On an insulating base stand three supports, about 44 mm wide at the top and 45 mm high, each with a loose 5 mm copper strap on top; this insulating part traps the straps with 0.3 mm of play and keeps their 600 V cable lugs from turning. With x pointing away from the cables and z up, the lugs are bolted at (0, 59.4), (-67, -34) and (0, -84.4); the supports are centred on these bolts in x, and their tops span z from 7 to 79, -54 to 18 and -104 to -7; each lug is 28 mm wide and 46 mm high, reaches from 41 mm before its bolt to 13 mm past it, and is tightened with 42 N m, which must go to the supports and not into the straps. Plugging in pushes the straps against the part with 350 N, M5 screws come through the base at (-70, 29), (32, 50), (32, -58) and (-86, -99), a screw at (-65, -84) needs a 16 mm driver way, and phases need 25 mm of air; 1,500 a year.

Torque is the hard load here, and it has a path of its own. Rails 12 mm high frame each lug with 0.3 mm of play on each side. They are 5 mm thick, and 10 mm on the outer side. Behind the plate, skirts reach nearly 8 mm down over the supports and pass the 42 N m on to them.

Four legs of 50.3 mm stand on the base: 45 mm of support, 5 mm of strap and 0.3 mm of play. Their ends hold moulded-in brass M5 inserts, since the screws must pull on metal threads. The push gives each 350 / 4 = 88 N on average; it comes in about 20 mm above the legs' middle, so the upper two take up to about 120 N each.

The two lower lugs are only about 26 mm apart in a straight line. A barrier between them, 41 mm above the plate and as high as the lugs, makes the way through air longer. A 16 mm hole lets the driver through.

The part is compression moulded in BMC, which insulates and stays stiff when hot, with 1 degree of draft.

CAD program (build123d, mm):

```python
"""Jaw retainer."""

from collections import namedtuple
from build123d import *

HEIGHT = 242
T = 1.5  # sheet of the box that holds the base
DRIVER_WAY = 16  # straight way to the insulator's screws
JAW_Z = 127
BAR_PITCH = 25.4
JAW_STAGGER = 67
ROOT_Y = 46
STRAP_W = 30
STRAP_T = 5
STRAP_REACH = 44
SHORT_FOOT, LONG_FOOT = 34, 59  # from the jaw's level to its lug
POLES = [(0, BAR_PITCH, 1, SHORT_FOOT), (-JAW_STAGGER, 0, -1, SHORT_FOOT), (0, -BAR_PITCH, -1, LONG_FOOT)]  # x, z, foot up or down, foot
Lug = namedtuple("Lug", "width tang tang_t barrel height bore bore_at screw pitch screw_l nose key socket stud_hole")
PHASE = Lug(28, 26, 7, 28, 46, 19, 17.5, 18, 1.5, 32, 5, 10, 12, 8.4)
BASE_Y, BASE_T, DRAFT, CORNER_R = 40, 5, 1, 5
BASE_RIGHT = 25
BASE_EAR = 45
EAR_TOP = 40
POCKET_W = 36
POCKET_IN = 14
NUT_ROOM = 15.5
WALL = 5
TOWER_H = ROOT_Y + STRAP_REACH - BASE_Y
FLOAT = 0.3  # play of each pole, a strap with its contact jaw, so that the jaw finds the bar it plugs onto
LEG_L, LEG_D, LEG_EAR = TOWER_H + STRAP_T + FLOAT - BASE_T, 14, 22
LEGS = [(-70, 29), (32, 50), (32, -58), (-86, -99)]
LEG_SCREW = 5
INSERT_D, INSERT_L, INSERT_THREAD, INSERT_WAIST, INSERT_GROOVE = 7, 14, 12.5, 6.2, 2
RETAINER_PLATE = [(-53, 28, -110, 85), (-96, -53, -110, 40), (-120, -96, -65, -6)]  # from x, to x, from z, to z
RETAINER_T, RAIL_H, CABLE_WAY, LUG_SINK, LUG_CORNER, GUSSET_X = 5, 12, 25, 0.5, 3, 22
OUTER_RAIL = 5  # the rail at the plate's edge is thicker by this
SKIRT_H, SKIRT_OUT, SKIRT_IN = 13, 4, 0.6  # from the tower's root; its draft leaves 0.3 of play
BARRIER_LEFT, BARRIER_X, BARRIER_Z, BARRIER_H = -116, -34, -59, 41
BRACKET_HOLE = 40
MOUNT_X = -15
MOUNT_PITCH = 100
MOUNTS = [(MOUNT_X + side * MOUNT_PITCH / 2, z - JAW_Z) for z in (2 * T + BRACKET_HOLE, HEIGHT - T - BRACKET_HOLE) for side in (-1, 1)]
DOWN = (Align.CENTER, Align.CENTER, Align.MAX)


def at_y(y):
    """Sketch plane in x and z; it faces the base, which lies toward -y."""
    return Plane.XZ.offset(-y)


def span(x0, x1, y0, y1, r=0):
    """Rectangle between two pairs of sides."""
    with BuildSketch() as sketch:
        with Locations(((x0 + x1) / 2, (y0 + y1) / 2)):
            Rectangle(abs(x1 - x0), abs(y1 - y0))
        if r:
            fillet(sketch.vertices(), r)
    return sketch.sketch


def tower(way, foot, grow=0):
    """Outline of a pole's tower about its jaw."""
    wall = WALL + grow
    return span(-POCKET_W / 2 - wall, POCKET_W / 2 + wall, -way * (POCKET_IN + wall), way * (foot + NUT_ROOM + wall), wall)


def lug_room(x, z, grow=0):
    """Outline round a phase lug; its round corners lie beyond the lug's ends."""
    end, key = PHASE.tang / 2 + LUG_CORNER + grow, PHASE.width / 2 + FLOAT + grow
    return span(x - PHASE.barrel - end, x + end, z - key, z + key, LUG_CORNER)


def lug_pocket(x, z):
    with BuildPart() as part:
        with BuildSketch(at_y(-LUG_SINK)):
            add(lug_room(x, z))
        extrude(amount=-LUG_SINK - RETAINER_T - RAIL_H, taper=-DRAFT)
    return part.part


def make_insert(tapped=True):
    # Its knurl is left out
    with BuildPart() as part:
        Cylinder(INSERT_D / 2, INSERT_L, align=DOWN)
        with BuildSketch(Plane.XY.offset(-INSERT_L / 2)):
            Circle(INSERT_D / 2)
            Circle(INSERT_WAIST / 2, mode=Mode.SUBTRACT)
        extrude(amount=INSERT_GROOVE / 2, both=True, mode=Mode.SUBTRACT)
        if tapped:
            Hole(LEG_SCREW / 2, INSERT_THREAD)
    return part.part


TO_BUSWAY = Rot(90, 0, 0)
INSERTS = [Pos(x, -LEG_L, z) * TO_BUSWAY for x, z in LEGS]

half = RETAINER_T / 2
with BuildPart() as part:
    with BuildSketch(at_y(0)) as plate:
        add([span(*sides) for sides in RETAINER_PLATE])
        add([span(BASE_RIGHT, BASE_EAR, z - LEG_EAR / 2, z + LEG_EAR / 2) for _, z in LEGS[1:3]])
        fillet(plate.vertices(), CORNER_R)
    extrude(amount=-RETAINER_T, taper=DRAFT)
    with BuildSketch(at_y(RETAINER_T)) as barrier:  # phase barrier
        add(span(BARRIER_LEFT, BARRIER_X + half, BARRIER_Z - half, BARRIER_Z + half))
        add(span(BARRIER_X - half, BARRIER_X + half, BARRIER_Z, EAR_TOP - RETAINER_T))
        fillet(barrier.vertices(), 1.5)
    extrude(amount=-BARRIER_H, taper=DRAFT)
    for x, z, way, foot in POLES:
        # A skirt round each tower hands the lug's tightening torque on to the base
        seat = at_y(0) * Pos(x, z)
        extrude(seat * tower(way, foot, SKIRT_OUT), amount=SKIRT_H, taper=DRAFT)
        extrude(seat * tower(way, foot, -SKIRT_IN), amount=SKIRT_H, taper=-DRAFT, mode=Mode.SUBTRACT)
        # The lug stands between rails that keep it from turning; a gusseted floor under its barrel ties them to the skirt
        z += way * foot
        rails = lug_room(x, z, RETAINER_T) + lug_room(x, z + way * OUTER_RAIL, RETAINER_T)
        extrude(at_y(RETAINER_T) * rails, amount=-RAIL_H, taper=DRAFT)
        with BuildSketch(at_y(0)):
            add(rails)
            with Locations((x, z)):
                RectangleRounded(2 * GUSSET_X, CABLE_WAY, RETAINER_T, mode=Mode.SUBTRACT)
            split(bisect_by=Plane.YZ.offset(x - STRAP_W / 2 - 1), keep=Keep.BOTTOM)
        extrude(amount=RETAINER_T, taper=DRAFT)
        with BuildSketch(Plane.YZ.offset(x)):  # the cable's way
            with Locations((RETAINER_T + LUG_SINK + CABLE_WAY / 2, z)):
                Circle(CABLE_WAY / 2)
        extrude(amount=rails.bounding_box().min.X - x, mode=Mode.SUBTRACT)
        add(lug_pocket(x, z), mode=Mode.SUBTRACT)
    with BuildSketch(at_y(0)):
        with Locations(MOUNTS[0]):
            Circle(DRIVER_WAY / 2)
    extrude(amount=-RETAINER_T, taper=-DRAFT, mode=Mode.SUBTRACT)
    with BuildSketch(at_y(0)):
        with Locations(*LEGS):
            Circle(LEG_D / 2)
    extrude(amount=LEG_L, taper=DRAFT)
    add([place * make_insert(tapped=False) for place in INSERTS], mode=Mode.SUBTRACT)

result = part.part
```
